A robot's elbow needs a body that holds two drives at right angles. The elbow axis is y, toward the upper arm; the forearm's roll axis runs along x at y = 0, 100 mm above it. The elbow reducer seats at y = 112 on a 150 mm pilot, with M6 screws on a 168 mm circle. Its motor, with an 80 mm pilot and four M6 on 100 mm, seats at y = 60, 75 mm from the elbow axis and 40° below x. A like motor for the roll seats at x = 94, y = -116, z = 146. Roll gears fill x = 136 to 180 behind a cover at x = 198; their countershaft's 28 mm bearing is at y = -84, z = 100, and the spindle's 80 mm rear bearing at x = 100 to 116, behind it a seal cap at x = 80 with four M4 on 92 mm. A 30 mm stop pin stands 124 mm from the elbow axis, 7° above x. A service plate takes four M5 at y = 60, and a grease nipple an M6 beside it. Loads: 1,030 N m at the elbow, 2.7 kN across the rear bearing, 28 kN at the pin in a crash. It rides on the arm; 1,500 a year.

Two gear rooms, two motor seats and a drum in one light piece call for a casting. A356-T6 in sand suits 1,500 a year; the mould parts through the roll axis and needs two cores.

Gear centres matter most. The joint face at x = 198, the dowel holes, the spindle's seat and the countershaft's seat are therefore cut in one set-up from the front. For this the 80 mm seat is bored right through, and its shoulder is a separate screwed ring in a recess round the bore.

The drum is 184 mm across, which leaves room for the M6 threads outside the 150 mm pilot. A web ties it to the roll gearbox, the elbow motor's seat and the stop pin's boss. The pin sits 26 mm deep, with an M10 thread below for its stud. Its seat takes the crash force, and should be inspected after one.

CAD program (FreeCAD, mm):

```python
"""Elbow housing. J3 is the elbow, J4 the forearm's roll."""

import math
import FreeCAD as App
import Part
from FreeCAD import Vector


class Holes:
    def __init__(self, side, points, d, start, end, kind):  # kind: drill, tap, ream, chamfer, mill, face, or seat (H7)
        self.side, self.points, self.d = side, points, d
        self.start, self.end, self.kind = start, end, kind


class Flat:
    def __init__(self, side, outline, start, end, kind):  # kind: face (open all round) or pocket
        self.side, self.outline = side, outline
        self.start, self.end, self.kind = start, end, kind


class Gear:
    def __init__(self, module, teeth, shift, start, end, backlash):  # backlash: what comes off each tooth
        self.module, self.teeth, self.shift = module, teeth, shift
        self.start, self.end, self.backlash = start, end, backlash


class Bearing:
    def __init__(self, bore, outside, width):
        self.bore, self.outside, self.width = bore, outside, width


class Motor:
    def __init__(self, square, flange, pilot, pilot_h, circle, screw, shaft, shaft_l, stator, brake, cap, cap_l):
        self.square, self.flange, self.pilot, self.pilot_h = square, flange, pilot, pilot_h
        self.circle, self.screw, self.shaft, self.shaft_l = circle, screw, shaft, shaft_l
        self.stator, self.brake, self.cap, self.cap_l = stator, brake, cap, cap_l


def ring(count, circle, first=0.0, centre=(0, 0)):
    """Points spaced evenly on a circle of that diameter."""
    return [polar(circle / 2, first + 360 * k / count, centre) for k in range(count)]


def polar(radius, angle, centre=(0, 0)):
    return centre[0] + radius * math.cos(math.radians(angle)), centre[1] + radius * math.sin(math.radians(angle))


def oblong(u0, u1, v0, v1, r):
    """An outline is the circles (u, v, radius) that it wraps anticlockwise; a negative radius is a hollow."""
    return [(u0 + r, v0 + r, r), (u1 - r, v0 + r, r), (u1 - r, v1 - r, r), (u0 + r, v1 - r, r)]


def corners(*points):
    """The outline through anticlockwise corners (u, v, radius)."""
    circles = []
    for before, (u, v, r), after in zip(points[-1:] + points, points, points[1:] + points[:1]):
        back, on = [Vector(p[0] - u, p[1] - v, 0).normalize() for p in (before, after)]
        centre = Vector(u, v, 0) + (back + on) * (r / abs(back.cross(on).z))
        circles.append((centre.x, centre.y, math.copysign(r, on.cross(back).z)))
    return circles


def centres(a, b):
    return a.module * (a.teeth + b.teeth) / 2


ELBOW_UP = 100
AXIS = [(0, 0)]
STOCK, DRAFT, LEAD_IN = 3, 1.5, 0.5
GLUE_GAP = 0.02
GEAR_FLOAT = 0.5  # behind the bearing of the J3 centre gear, which the reducer locates endwise
BACKLASH = 0.05  # J3, where the reducer divides it by 34, and the J4 pinion, which runs out with its motor's shaft
WRIST_BACKLASH = 0.01
PITCH = {3: 0.5, 4: 0.7, 5: 0.8, 6: 1, 8: 1.25, 10: 1.5, 12: 1.75, 13.157: 1.337, 16: 2}
CLEAR = {3: 3.4, 4: 4.5, 5: 5.5, 6: 6.6, 8: 9, 10: 11, 12: 13, 16: 18}
BUFFER = Bearing(15.5, 44, 20)
J3_BUFFER = (124, 7)  # radius and angle on the elbow housing
STOP_PIN_D = 30
STOP_PIN_DEPTH = 26
J3_MOTOR = Motor(90, 8, 80, 5, 100, 6, 14, 30, 105, 35, 76, 35)
J4_MOTOR = Motor(90, 8, 80, 5, 100, 6, 14, 26, 68, 35, 76, 35)
J3_FLANGE, J3_MOTOR_FACE = 112, 60
J3_WHEEL_TEETH, J3_PINION_TEETH = Gear(1.25, 96, 0, 84, 98, BACKLASH), Gear(1.25, 24, 0, 23, 40, BACKLASH)
J3_MOTOR_WAY = -40
J3_MOTOR_AT = polar(centres(J3_WHEEL_TEETH, J3_PINION_TEETH), J3_MOTOR_WAY)
J3_MOTOR_SCREWS = ring(4, J3_MOTOR.circle, J3_MOTOR_WAY + 45, J3_MOTOR_AT)
J3_BEARING, J3_SEAL, J3_SHOULDER = Bearing(55, 72, 9), Bearing(48, 62, 7), 82
J4_MOTOR_FACE = 94
J4_PINION_TEETH, J4_FIRST_TEETH = Gear(1, 12, 0.4, 136, 150, BACKLASH), Gear(1, 100, -0.4, 137, 149, WRIST_BACKLASH)
J4_SHAFT_TEETH, J4_WHEEL_TEETH = Gear(1.25, 14, 0.4, 156, 180, WRIST_BACKLASH), Gear(1.25, 120, -0.4, 158, 178, WRIST_BACKLASH)
J4_AT = (0, ELBOW_UP)
J4_SHAFT_AT = polar(centres(J4_SHAFT_TEETH, J4_WHEEL_TEETH), 180, J4_AT)
J4_MOTOR_WAY = 125
J4_MOTOR_AT = polar(centres(J4_PINION_TEETH, J4_FIRST_TEETH), J4_MOTOR_WAY, J4_SHAFT_AT)
J4_REAR_BEARING = Bearing(50, 80, 16)
J4_SHAFT_BEARING = Bearing(12, 28, 8)
J4_REAR_SHOULDER = 116
J4_CAP_FACE = 80
J4_CORE_D = 72
ELBOW_DRUM_R = 92
GEARBOX_BACK = 122
GEARBOX_FLOOR = 135
GEARBOX_FRONT = 198
GEARBOX = corners((94, 58, 12), (94, 142, 12), (40, 195, 12), (0, 196, 200), (-36, 195, 30), (-146, 172, 16), (-156, 82, 24), (-118, 36, 24), (-40, 5, 24), (0, 4, 200), (40, 5, 12))
GEAR_ROOM = [(*J4_AT, 80), (*J4_MOTOR_AT, 17), (*J4_SHAFT_AT, 55)]
ELBOW_WEB = corners((-20, -58, 20), (126, -50, 14), (160, 22, 30), (194, 58, 10), (194, 140, 6), (112, 146, 20), (-20, 58, 20))
J3_MOTOR_BOSS = [(*p, 12) for p in J3_MOTOR_SCREWS]
GEARBOX_SCREWS = [(86, 62), (86, 138), (37, 187), (-35, 187), (-88, 176), (-137, 165), (-147, 86), (-113, 43), (-38, 13), (37, 13)]
GEARBOX_DOWELS = [(62, 162), (-74, 29)]
ELBOW_FACE = Flat("+Y", oblong(-98, 98, -98, 98, 5), J3_FLANGE + 4, J3_FLANGE, "face")
ELBOW_J3_SEAT = Holes("+Y", AXIS, 150, J3_FLANGE, 105, "seat")
ELBOW_GEAR_ROOM = Holes("+Y", AXIS, 130, 105, 82, "mill")
ELBOW_BEARING_SEAT = Holes("+Y", AXIS, J3_BEARING.outside + GLUE_GAP, 82, J3_SHOULDER - J3_BEARING.width - GEAR_FLOAT, "seat")
ELBOW_SEAL_SEAT = Holes("+Y", AXIS, J3_SEAL.outside, ELBOW_BEARING_SEAT.end, 64, "seat")
ELBOW_THROAT = Holes("+Y", AXIS, 52, 64, 55, "mill")
ELBOW_J3_THREADS = Holes("+Y", ring(16, 168, J3_MOTOR_WAY)[1:], 6, J3_FLANGE, J3_FLANGE - 15, "tap")
ELBOW_STOP_SPOT = Holes("+Y", [polar(*J3_BUFFER)], BUFFER.outside + 10, 99, 96, "mill")
ELBOW_STOP_SEAT = Holes("+Y", ELBOW_STOP_SPOT.points, STOP_PIN_D, ELBOW_STOP_SPOT.end, ELBOW_STOP_SPOT.end - STOP_PIN_DEPTH, "seat")
ELBOW_STOP_THREAD = Holes("+Y", ELBOW_STOP_SPOT.points, 10, ELBOW_STOP_SEAT.end, ELBOW_STOP_SEAT.end - 16, "tap")
ELBOW_MOTOR_PAD = Flat("-Y", [(*p, 16) for p in J3_MOTOR_SCREWS], J3_MOTOR_FACE - 4, J3_MOTOR_FACE, "pocket")
ELBOW_J3_PILOT = Holes("-Y", [J3_MOTOR_AT], J3_MOTOR.pilot, J3_MOTOR_FACE, J3_MOTOR_FACE + 6, "seat")
ELBOW_PINION_ROOM = Holes("-Y", [J3_MOTOR_AT], 36, J3_MOTOR_FACE + 6, 102, "mill")
ELBOW_J3_MOTOR_THREADS = Holes("-Y", J3_MOTOR_SCREWS, 6, J3_MOTOR_FACE, J3_MOTOR_FACE + 14, "tap")
J3_INLET_THREAD = Holes("-Y", [(32, 30)], 6, J3_MOTOR_FACE, J3_MOTOR_FACE + 9, "tap")
J3_INLET_WAY = Holes("-Y", J3_INLET_THREAD.points, 5, J3_MOTOR_FACE, ELBOW_GEAR_ROOM.end, "drill")
ELBOW_FRONT = Flat("+X", oblong(-162, 100, -2, 202, 5), GEARBOX_FRONT + 8, GEARBOX_FRONT, "face")
ELBOW_SHAFT_SEAT = Holes("+X", [J4_SHAFT_AT], J4_SHAFT_BEARING.outside + GLUE_GAP, GEARBOX_FLOOR, 127, "seat")
ELBOW_SHAFT_RELIEF = Holes("+X", [J4_SHAFT_AT], 23, 127, 125, "mill")
ELBOW_COVER_THREADS = Holes("+X", GEARBOX_SCREWS, 5, GEARBOX_FRONT, GEARBOX_FRONT - 15, "tap")
ELBOW_DOWEL_HOLES = Holes("+X", GEARBOX_DOWELS, 6, GEARBOX_FRONT, GEARBOX_FRONT - 10, "ream")
ELBOW_CAP_FACE = Holes("-X", [J4_AT], 110, J4_CAP_FACE - 4, J4_CAP_FACE, "face")
THRUST_RING_D, THRUST_RING_T = 104, 5
ELBOW_THRUST_LAND = Holes("+X", [J4_AT], THRUST_RING_D + 2, GEARBOX_FLOOR + 1, GEARBOX_FLOOR - THRUST_RING_T - 1, "mill")
ELBOW_J4_BEARING_SEAT = Holes("+X", [J4_AT], J4_REAR_BEARING.outside, ELBOW_THRUST_LAND.end, J4_CAP_FACE - 1, "seat")
ELBOW_J4_LEAD_IN = Holes("-X", [J4_AT], J4_REAR_BEARING.outside, J4_CAP_FACE, J4_REAR_SHOULDER, "chamfer")
SEAL_CAP_CIRCLE = 92
ELBOW_THRUST_THREADS = Holes("+X", ring(6, SEAL_CAP_CIRCLE, 0, J4_AT), 4, ELBOW_THRUST_LAND.end, ELBOW_THRUST_LAND.end - 13, "tap")
ELBOW_CAP_THREADS = Holes("-X", ring(4, SEAL_CAP_CIRCLE, 45, J4_AT), 4, J4_CAP_FACE, J4_CAP_FACE + 11, "tap")
ELBOW_J4_PAD = Flat("-X", oblong(J4_MOTOR_AT[0] - 60, J4_MOTOR_AT[0] + 48, J4_MOTOR_AT[1] - 62, J4_MOTOR_AT[1] + 62, 10), J4_MOTOR_FACE - 8, J4_MOTOR_FACE, "pocket")
ELBOW_J4_PILOT = Holes("-X", [J4_MOTOR_AT], J4_MOTOR.pilot, J4_MOTOR_FACE, J4_MOTOR_FACE + 6, "seat")
ELBOW_J4_PINION_ROOM = Holes("-X", [J4_MOTOR_AT], 30, J4_MOTOR_FACE + 6, GEARBOX_FLOOR + 5, "mill")
ELBOW_J4_MOTOR_THREADS = Holes("-X", ring(4, J4_MOTOR.circle, 45, J4_MOTOR_AT), 6, J4_MOTOR_FACE, J4_MOTOR_FACE + 14, "tap")
STAY_FOOT = [(0, 8, 0, CLEAR[5]), (0, 22, 0, CLEAR[5])]
ELBOW_SERVICE_PAD = Flat("-Y", oblong(-84, 42, -24, 112, 10), J3_MOTOR_FACE - 4, J3_MOTOR_FACE, "pocket")
ELBOW_STAY_AT = (-64, 0)
ELBOW_SERVICE_THREADS = Holes("-Y", [polar(u, 0, ELBOW_STAY_AT) for _, u, _, _ in STAY_FOOT] + [(-14, 56), (28, 72)], 5, J3_MOTOR_FACE, J3_MOTOR_FACE + 13, "tap")


def way(side):
    return Vector(*[float(side[0] + "1") * (side[1] == name) for name in "XYZ"])


def spot(side, point, level):
    """The point at that level along the side's axis."""
    u, v = point[0], point[1]
    if side[-1] == "X":
        return Vector(level, u, v)
    if side[-1] == "Y":
        return Vector(u, level, v)
    return Vector(u, v, level)


def belt(circles, inset=0.0):
    """Lines and arcs round the circles of an outline: (start, middle or None, end)."""
    circles = [(Vector(u, v, 0), r - inset) for u, v, r in circles]
    normals = []
    for (a, ra), (b, rb) in zip(circles, circles[1:] + circles[:1]):
        normals.append(math.atan2((b - a).y, (b - a).x) - math.acos((ra - rb) / (b - a).Length))
    rim = lambda k, angle: circles[k][0] + Vector(math.cos(angle), math.sin(angle), 0) * circles[k][1]
    parts = []
    for k, (_, r) in enumerate(circles):
        turn = math.copysign((math.copysign(1, r) * (normals[k] - normals[k - 1])) % math.tau, r)
        parts.append((rim(k, normals[k - 1]), rim(k, normals[k - 1] + turn / 2), rim(k, normals[k])))
        parts.append((rim(k, normals[k]), None, rim((k + 1) % len(circles), normals[k])))
    return parts


def sketch(outline, axis, level, inset=0.0):
    edges = []
    for start, middle, end in belt(outline, inset):
        a, b = spot(axis, start, level), spot(axis, end, level)
        curve = Part.LineSegment(a, b) if middle is None else Part.Arc(a, spot(axis, middle, level), b)
        edges.append(curve.toShape())
    return Part.Wire(edges)


def block(axis, outline, start, end, draft=0.0, edge=0.0):
    """An outline extruded along an axis, drafted toward its end, whose edge is rounded."""
    wire = sketch(outline, axis, start)
    if draft:
        inset = abs(end - start) * math.tan(math.radians(draft))
        solid = Part.makeLoft([wire, sketch(outline, axis, end, inset)], True, True)
    else:
        solid = Part.Face(wire).extrude(spot(axis, (0, 0), end - start))
    if edge:
        k = "XYZ".index(axis)
        rims = [e for e in solid.Edges if all(abs(v.Point[k] - end) < 1e-4 for v in e.Vertexes)]
        solid = solid.makeFillet(edge, rims)
    return solid


def spun(axis, point, profile):
    """A profile of (radius, level) or (radius, level, corner radius) revolved about a line along the axis."""
    along = way("+" + axis)
    out = App.Rotation(along, 17).multVec(Vector(0, 0, 1))
    places = [spot(axis, point, p[1]) + out * p[0] for p in profile]
    edges = []
    start = places[-1]
    for p, corner, after in zip(profile, places, places[1:] + places[:1]):
        if len(p) == 3:
            r = p[2]
            back, on = (start - corner).normalize(), (after - corner).normalize()
            half = back.getAngle(on) / 2
            end = corner + back * (r / math.tan(half))
            middle = corner + (back + on).normalize() * (r / math.sin(half) - r)
            leave = corner + on * (r / math.tan(half))
            edges.append(Part.LineSegment(start, end).toShape())
            edges.append(Part.Arc(end, middle, leave).toShape())
            start = leave
        else:
            edges.append(Part.LineSegment(start, corner).toShape())
            start = corner
    return Part.Face(Part.Wire(edges)).revolve(spot(axis, point, 0), along, 360)


def boss(axis, point, d, start, end, draft=DRAFT, edge=0.0):
    r = d / 2 - abs(end - start) * math.tan(math.radians(draft))
    return spun(axis, point, [(0, start), (d / 2, start), (r, end, edge) if edge else (r, end), (0, end)])


def wedge(axis, pull, low, high, draft=DRAFT, reach=900):
    """All that lies between two levels of an axis, drafted both ways from the parting across the pull."""
    third = next(name for name in "XYZ" if name not in (axis, pull))
    span = min(reach, (high - low) / 2.2 / math.tan(math.radians(draft)))
    lean = span * math.tan(math.radians(draft))
    section = [(low, 0), (low + lean, -span), (high - lean, -span), (high, 0), (high - lean, span), (low + lean, span)]
    points = [way("+" + axis) * a + way("+" + pull) * p - way("+" + third) * reach for a, p in section]
    return Part.Face(Part.makePolygon(points + points[:1])).extrude(way("+" + third) * (2 * reach))


def drill_point(d):
    return d / 2 / math.tan(math.radians(59))


def drilled(holes):
    """Diameter and depth of the drill that makes these holes, or goes before their tap or reamer."""
    depth = abs(holes.end - holes.start)
    if holes.kind == "tap":
        return round(holes.d - PITCH[holes.d] + 0.001, 1), depth + 3 * PITCH[holes.d]
    return (round(holes.d) - (0.2 if holes.d <= 13 else 0.5), depth + 1.5) if holes.kind == "ream" else (holes.d, depth + 0.5)


def cutters(holes):
    """The room that each hole takes."""
    r, depth = holes.d / 2, abs(holes.end - holes.start)
    core, deep = drilled(holes)
    point = [(core / 2, -deep), (0, -deep - drill_point(core))]
    profile = {
        "mill": [(r, 0), (r, -depth), (0, -depth)],
        "face": [(r, 0), (r, -depth), (0, -depth)],
        "seat": [(r + LEAD_IN, 0), (r, -LEAD_IN), (r, -depth), (0, -depth)],
        "chamfer": [(r + LEAD_IN, 0), (r - LEAD_IN, -2 * LEAD_IN), (0, -2 * LEAD_IN)],
        "drill": [(r, 0), *point],
    }.get(holes.kind, [(r, 0), (r, -depth), (core / 2, -depth), *point])
    out = float(holes.side[0] + "1")
    levels = [(u, holes.start + out * h) for u, h in [(0, 0), *profile]]
    return [spun(holes.side[1], p, levels) for p in holes.points]


def machine(part, *features):
    """Cuts faces, pockets and holes from the part."""
    for feature in features:
        if isinstance(feature, Flat):
            part = part.cut(block(feature.side[1], feature.outline, feature.start, feature.end))
        else:
            part = part.cut(cutters(feature))
    return part


def elbow_skin():
    y, z = J4_MOTOR_AT
    skin = block("X", GEARBOX, 110, 215).common(wedge("X", "Y", GEARBOX_BACK, GEARBOX_FRONT + 6, 1.1))
    for piece in (
        spun("X", J4_AT, [(0, 76), (53, 77.2, 3), (53, 130), (0, 130)]),  # boss for the rear J4 bearing
        block("Y", oblong(J4_MOTOR_FACE - 6, 160, z - 49, z + 49, 9), 0, y - 47, 1.1, 4),  # J4 motor pad
        block("Y", oblong(114, 140, 76, 120, 8), 0, J4_SHAFT_AT[0] - 24, DRAFT, 4),  # boss for the countershaft
        block("Y", ELBOW_WEB, J3_MOTOR_FACE - STOCK, 92, DRAFT, 4),
        block("Y", J3_MOTOR_BOSS, J3_MOTOR_FACE - STOCK, 84, DRAFT, 4),
        boss("Y", J3_MOTOR_AT, ELBOW_PINION_ROOM.d + 18, 80, ELBOW_PINION_ROOM.end + 8, DRAFT, 4),  # wall round the J3 pinion
        boss("Y", ELBOW_STOP_SPOT.points[0], BUFFER.outside + 6, 88, ELBOW_STOP_SPOT.start, 5),
        spun("Y", (0, 0), [(0, J3_MOTOR_FACE - STOCK), (74, J3_MOTOR_FACE - STOCK, 10), (ELBOW_DRUM_R + 1, 76, 10), (ELBOW_DRUM_R, J3_FLANGE + STOCK), (0, J3_FLANGE + STOCK)]),
    ):
        skin = skin.fuse(piece)
    skin = skin.removeSplitter()
    return skin.cut(boss("Y", (0, 0), ELBOW_GEAR_ROOM.d - 5, J3_FLANGE + STOCK, ELBOW_GEAR_ROOM.end + STOCK, 3, 4))


def elbow_room():
    room = block("X", GEAR_ROOM, GEARBOX_FRONT + 8, GEARBOX_FLOOR, 0, 3)
    return room.fuse(boss("X", J4_AT, J4_CORE_D, 74, GEARBOX_FLOOR + 5, 0))


housing = elbow_skin().cut(elbow_room())
housing = machine(housing, ELBOW_FRONT, ELBOW_SHAFT_SEAT, ELBOW_SHAFT_RELIEF, ELBOW_COVER_THREADS, ELBOW_DOWEL_HOLES)
housing = machine(housing, ELBOW_THRUST_LAND, ELBOW_J4_BEARING_SEAT, ELBOW_THRUST_THREADS)
housing = machine(housing, ELBOW_FACE, ELBOW_J3_SEAT, ELBOW_GEAR_ROOM, ELBOW_BEARING_SEAT, ELBOW_SEAL_SEAT, ELBOW_THROAT, ELBOW_J3_THREADS)
housing = machine(housing, ELBOW_MOTOR_PAD, ELBOW_J3_PILOT, ELBOW_PINION_ROOM, ELBOW_J3_MOTOR_THREADS)
housing = machine(housing, ELBOW_SERVICE_PAD, ELBOW_SERVICE_THREADS, J3_INLET_THREAD, J3_INLET_WAY)
housing = machine(housing, ELBOW_STOP_SPOT, ELBOW_STOP_SEAT, ELBOW_STOP_THREAD)
housing = machine(housing, ELBOW_CAP_FACE, ELBOW_J4_LEAD_IN, ELBOW_CAP_THREADS, ELBOW_J4_PAD, ELBOW_J4_PILOT, ELBOW_J4_PINION_ROOM, ELBOW_J4_MOTOR_THREADS)

result = housing.removeSplitter()
Part.show(result)
```
